A plastic nozzle ring is screwed to four steel struts under water. This piece goes through the ring at each screw, so that the plastic can't creep and loosen it. Sizes in mm along the screw, from the ring's outer face inward.
- Ring: wall 12 thick, hole 9 across. The wall curves round the ring, at the hole to a radius of 164 outside and 152 inside.
- Strut: a tube 12 across whose end is at 12.1, with a counterbore 9 across and 3 deep, and a 6.4 bore beyond.
- Screw: M6 with a lock washer 9.9 across, tightened to 6 N·m, or about 5 kN.
- The piece must centre the ring on the tube and keep it from coming off outward; the ring's thrust is 110 N here.
- Seawater.
- 1,200 a year.

The screw's 5 kN has to pass from washer to strut through steel alone. So the sleeve reaches 15.1 mm in from the ring's face and stands on the floor of the tube's counterbore. The ring is 12 mm thick in a 12.1 mm space, which leaves it 0.1 mm free on the screw's line. At the sides of the tube's end, 6 mm out, the ring's hollow inner face comes 6² / (2 × 152) = 0.12 mm nearer, so the tube nips the plastic there by some 0.02 mm. The plastic may creep by that much, but the screw's load stands on steel and stays.

The body is 8.95 mm across, a close fit in both ring and counterbore, so it centres one on the other. The bore is 6.4 mm for the screw. The smallest section is the chamfered foot, with 24 mm² for 5 kN, or 209 MPa. That is about the yield of soft 316, so the sleeve is turned from cold-drawn bar.

A flange 13 mm across and 1.2 mm thick overlaps the hole by 2 mm all round. It holds the ring on and gives the lock washer a steel seat.

CAD program (CadQuery, mm):

```python
"""Strut sleeve. z = 0 under its flange, on the ring's outer face, and z points outward, so depths into the ring are negative; its end stands on the floor of the tube's counterbore."""

import cadquery as cq

SPIGOT_D = 9
TUBE_SINK = 3
STRUT_SCREW = 6
SLEEVE_GRIP, SLEEVE_FLANGE_D, SLEEVE_FLANGE_T = 12.1, 13, 1.2  # the sleeve locates the nozzle on the tube and keeps the screw's squeeze off the plastic
FIT = 0.05
EDGE = 0.5
CLEARANCE = {3: 3.2, 4: 4.5, 5: 5.5, 6: 6.4}

body, end = SPIGOT_D - FIT, -SLEEVE_GRIP - TUBE_SINK
sleeve = (
    cq.Workplane("XY")
    .circle(body / 2)
    .extrude(end)
    .faces("<Z")
    .edges()
    .chamfer(EDGE / 2)
    .faces(">Z")
    .workplane()
    .circle(SLEEVE_FLANGE_D / 2)
    .extrude(SLEEVE_FLANGE_T)
    .faces(">Z")
    .workplane()
    .hole(CLEARANCE[STRUT_SCREW])
)

result = sleeve
```
